A robot carries 5 litres of 6% peroxide in a loose tank, above its battery and electronics. This tray holds the tank and catches what drips.

Datum: the steel floor below, at the tray's middle; x sideways, y back.
- Tank: 240 × 170 mm with 14 mm corner radii, centred at (0, 29), 5.5 kg full. It drops in from above without aiming, and lifts only 50 mm before it leaves sideways.
- Room: sheet legs at y = ±130, ledges at x = ±131, with screw lugs that reach in to x = ±129.5.
- Cables rise through 22 mm grommets at (±39, −115) and must stay dry.
- M4 nuts in the floor at (±100, −96).
- A 9 mm hole at (105, 19) takes an 8 mm drain tube.
- Contain a sudden spill of 0.9 litre round the tank; let all over half a litre run off by the tube.
- 20 a year.

Dry cable ways, a cradle and a drain in one watertight piece call for printing. PETG takes the peroxide, and thin layers keep the 3 mm floor and walls tight.

The tray is 256 mm square, which leaves 2 mm to the legs and 1.5 mm to the lugs. Its 42 mm rim holds about 1.1 litres round the tank, and stays below the tank's 50 mm lift. The rim bends inward round each grommet, so the cables pass outside the wet space.

Four ribs carry the tank 12 mm above the steel floor, so liquid spreads beneath it. Their ends, and short ribs at the sides, rise as stops with 1.5 mm of play; the tops slope outward and guide the tank in.

The drain tube sits in a collar that stands 6 mm over the tray's floor. Drips up to about 0.34 litre stay for wiping, and anything more runs off.

The screws pass through pillars as high as the rim, so their holes can't leak.

The part in CadQuery (millimetres):

```python
"""Drip tray. Lines the steel floor between the legs. The tank stands on ribs between sloping stops, and the rim runs round the cables' ways.

z = 0 is the steel floor, and y = 0 lies 6 mm in front of the tray's middle.
"""

import cadquery as cq

CLEAR = {2: 2.4, 3: 3.4, 4: 4.5, 5: 5.5}
LUG_D = 13
RISERS = [(-39, -109), (39, -109)]  # cable ways through the steel floor
TANK_Y = 35
TANK_W = 240
TANK_D = 170
DRIP_W, DRIP_T, DRIP_H, DRIP_R, DRIP_PLAY = 256, 3, 42, 18, 1.5  # holds 1.1 litres round the tank
CRADLE_RIBS, CRADLE_T, CRADLE_H, CRADLE_STOP, CRADLE_SIDES = (-85, -30, 30, 85), 4, 9, 32, (-45, 45)
TRAY_SCREWS, RISER_BAY = [(-100, -90), (100, -90)], 24
SPILL = (105, 25)
SPILL_WEIR = 6
STAND_Y = 6
TUBE_D = 8
TUBE_HOLE = 8.2

front, rear, side = TANK_Y - TANK_D / 2 - DRIP_PLAY, TANK_Y + TANK_D / 2 + DRIP_PLAY, TANK_W / 2 + DRIP_PLAY
top, wall = DRIP_T + CRADLE_H, DRIP_W / 2 - 1
bays = [(x, y - RISER_BAY / 2) for x, y in RISERS]

cavity = (
    cq.Workplane("XY", origin=(0, STAND_Y, DRIP_T))
    .rect(DRIP_W - 2 * DRIP_T, DRIP_W - 2 * DRIP_T)
    .extrude(DRIP_H)
    .edges("|Z")
    .fillet(DRIP_R - DRIP_T)
    .cut(
        cq.Workplane("XY")
        .pushPoints(bays)
        .slot2D(2 * RISER_BAY + 2 * DRIP_T, RISER_BAY + 2 * DRIP_T, 90)
        .extrude(DRIP_T + DRIP_H)
    )
    .cut(cq.Workplane("XY").pushPoints(TRAY_SCREWS).circle(LUG_D / 2).extrude(DRIP_T + DRIP_H))
)

tray = (
    cq.Workplane("XY", origin=(0, STAND_Y, 0))
    .rect(DRIP_W, DRIP_W)
    .extrude(DRIP_H)
    .edges("|Z")
    .fillet(DRIP_R)
    .cut(cq.Workplane("XY").pushPoints(bays).slot2D(2 * RISER_BAY, RISER_BAY, 90).extrude(DRIP_H))
    .cut(cavity)
)

for x in CRADLE_RIBS:
    rib = (
        cq.Workplane("YZ", origin=(x, 0, 0))
        .polyline([
            (front - 12, 1), (STAND_Y + wall, 1), (STAND_Y + wall, DRIP_H), (rear + 5, DRIP_H), (rear, CRADLE_STOP),
            (rear, top), (front, top), (front, CRADLE_STOP), (front - 5, DRIP_H), (front - 8, DRIP_H),
        ])
        .close()
        .extrude(CRADLE_T / 2, both=True)
    )
    tray = tray.union(rib)

for y in CRADLE_SIDES:
    stop = (
        cq.Workplane("XZ", origin=(0, TANK_Y + y, 0))
        .polyline([(side, 1), (wall, 1), (wall, DRIP_H), (wall - 2, DRIP_H), (side, CRADLE_STOP)])
        .close()
        .extrude(CRADLE_T / 2, both=True)
    )
    tray = tray.union(stop).union(stop.mirror("YZ"))

tray = (
    tray
    .union(cq.Workplane("XY").center(*SPILL).circle(TUBE_D).extrude(DRIP_T + SPILL_WEIR))
    .cut(cq.Workplane("XY").center(*SPILL).circle(TUBE_HOLE / 2).extrude(DRIP_H))
    .cut(cq.Workplane("XY").pushPoints(TRAY_SCREWS).circle(CLEAR[4] / 2).extrude(DRIP_H))
)

result = tray
```
